- This part passes the torque of an ankle drive to a foot bracket, and limits how far the ankle turns.
- Datum: the bracket's flat face, z = 0, on the joint axis; z runs into the drive.
- The bracket is 6 mm thick here, with six 5.5 mm holes in line with the hub's threads. The screws go in from its far side, through bracket and disc into the hub.
- Drive hub: face at z = 6, with a pilot 29.96 mm across that reaches back to z = 3. Six M5 threads on a 44 mm circle, the first at 0 degrees; two 5 mm dowels on the same circle at 90 and 270, standing 4 mm out of the hub.
- A bearing collar, 60 to 64 mm across, stands 0.03 mm proud of the hub and must be pressed home. The drive's lip seal runs on it.
- Fixed housing: from z = 7, 85 mm across, and 90 from z = 17. Two opposite lugs reach to z = 3 at 39.5 mm radius. They are 6 mm wide, with round ends centred 6 degrees either side of their middles.
- Travel: 25 degrees each way from 0.
- A fixed cover leaves a 100 mm opening down to z = 20.
- Torque 65 Nm at peak, also against the stops. Dust and disinfectant outside. 120 a year.

Nearly every face is round about one axis, so the disc is turned from 7075, and only groove and holes are milled. Black anodising stands up to wiping.

The plate is 6 mm thick, the distance from bracket to hub. It stays flat where the collar stands, so the six screws press the collar home. They hold the torque by friction: 65 Nm at 22 mm radius is 2.95 kN, and six M5 at 5 kN each hold 4.5 kN at 0.15. The dowel holes are reamed to 5.03 mm, a sliding fit that takes up small errors of pitch.

Two arc grooves, 7.4 mm wide and 3.5 deep, let the lugs run 25 degrees each way. Against the stops each lug takes 65 / (2 x 0.0395) = 823 N. The floor left is 2.5 mm.

A 3 mm skirt, 92 mm inside, reaches to z = 19. It overlaps the 90 mm housing by 2 mm, with 1 mm of air between them, which keeps fingers out of the gap. Dust and disinfectant can still creep in; the lip seal on the collar keeps them out of the drive.

The model, in build123d:

```python
"""Ankle disc. The bracket's face lies at z = 3 here, so every height is 3 mm more than in the brief."""

import math
from build123d import *

ANKLE_RANGE = (-30, 20)
PLATE_IN, PLATE_OUT, DISC_D, SKIRT_BORE = 3, 9, 98, 92  # black output plates
PLATE_PCD, PLATE_SCREWS, PILOT_D, DOWEL_DEPTH = 44, 6, 30, 4.3
ANKLE_SKIRT = 22
STOP_R, STOP_W, STOP_ARC, STOP_Z, GROOVE_W = 39.5, 6, 12, 6, 7.4  # two opposite hard stop lugs and their grooves
CLEAR = {3: 3.4, 4: 4.5, 5: 5.5, 6: 6.6}
DOWEL_SLIP = {4: 4.03, 5: 5.03}  # a dowel is pressed into H7 in one piece, and slides into these holes of the other, which take up the error in pitch
REAM_ROOM = 0.6
Z = Vector(0, 0, 1)
STANDING = (Align.CENTER, Align.CENTER, Align.MIN)


def polar(r, degrees):
    """The point at radius r, so many degrees from +y toward +x."""
    return r * math.sin(math.radians(degrees)), r * math.cos(math.radians(degrees))


def circle_of(pcd, count, start=0):
    return [polar(pcd / 2, start + 360 * k / count) for k in range(count)]


def outline(points, mode=Mode.ADD):
    """A polygon through the points, whichever way round they run."""
    area = sum(a[0] * b[1] - a[1] * b[0] for a, b in zip(points, [*points[1:], points[0]]))
    Polygon(*(points if area > 0 else points[::-1]), align=None, mode=mode)


def pegs(d, points, way, length, mode=Mode.ADD):
    with Locations([Plane(p, z_dir=way) for p in points]):
        Cylinder(d / 2, length, align=STANDING, mode=mode)


def holes(d, points, way, depth, mouth=0):
    """Round holes from the points; mouth is the diameter of a 90 degree countersink or lead-in."""
    pegs(d, points, way, depth, Mode.SUBTRACT)
    if mouth:
        with Locations([Plane(p, z_dir=way) for p in points]):
            Cone(mouth / 2, d / 2, (mouth - d) / 2, align=STANDING, mode=Mode.SUBTRACT)


def level(points, z):
    return [(x, y, z) for x, y in points]


def chamfered(profile):
    """A turned profile of (r, z) or (r, z, chamfer) as plain points."""
    points = []
    for k, (r, z, *edge) in enumerate(profile):
        for other in (profile[k - 1], profile[(k + 1) % len(profile)]) if edge else ():
            share = edge[0] / math.dist((r, z), other[:2])
            points.append((r + (other[0] - r) * share, z + (other[1] - z) * share))
        if not edge:
            points.append((r, z))
    return points


def half_section(profile):
    with BuildSketch(Plane.XZ) as section:
        outline(chamfered(profile))
    return section.sketch


PLATE_HOLES, PLATE_DOWELS = circle_of(PLATE_PCD, PLATE_SCREWS), circle_of(PLATE_PCD, 2, 90)


def arc_slot(radius, start, end, width):
    """A round-ended slot about the origin, between two angles from +y toward +x."""
    SlotArc(Edge.make_three_point_arc(*(polar(radius, turn) for turn in (start, (start + end) / 2, end))), width)


def disc_profile(skirt):
    return [(0, PLATE_IN), (DISC_D / 2, PLATE_IN, 0.8), (DISC_D / 2, skirt, 0.5), (SKIRT_BORE / 2, skirt), (SKIRT_BORE / 2, PLATE_OUT), (PILOT_D / 2, PLATE_OUT, 0.4), (PILOT_D / 2, PLATE_IN + 2.5), (0, PLATE_IN + 2.5)]


def stop_groove(first, last):
    """The arcs in which the stop lugs run from one angle to the other."""
    spare = STOP_ARC / 2 - math.degrees((GROOVE_W - STOP_W) / 2 / STOP_R)
    with BuildSketch(Plane.XY.offset(STOP_Z - 0.5)) as groove:
        for turn in (0, 180):
            arc_slot(STOP_R, turn + first - spare, turn + last + spare, GROOVE_W)
    return groove.sketch


def dowel_seats():
    """Reamed blind, with the drill a little deeper"""
    holes(DOWEL_SLIP[5], level(PLATE_DOWELS, PLATE_OUT), -Z, DOWEL_DEPTH)
    holes(4.8, level(PLATE_DOWELS, PLATE_OUT), -Z, DOWEL_DEPTH + REAM_ROOM)


half = (ANKLE_RANGE[1] - ANKLE_RANGE[0]) / 2
with BuildPart() as disc:
    revolve(half_section(disc_profile(ANKLE_SKIRT)), Axis.Z)
    extrude(stop_groove(-half, half), amount=5, dir=Z, mode=Mode.SUBTRACT)
    holes(CLEAR[5], level(PLATE_HOLES, PLATE_IN), Z, 7)
    dowel_seats()

result = disc.part
```
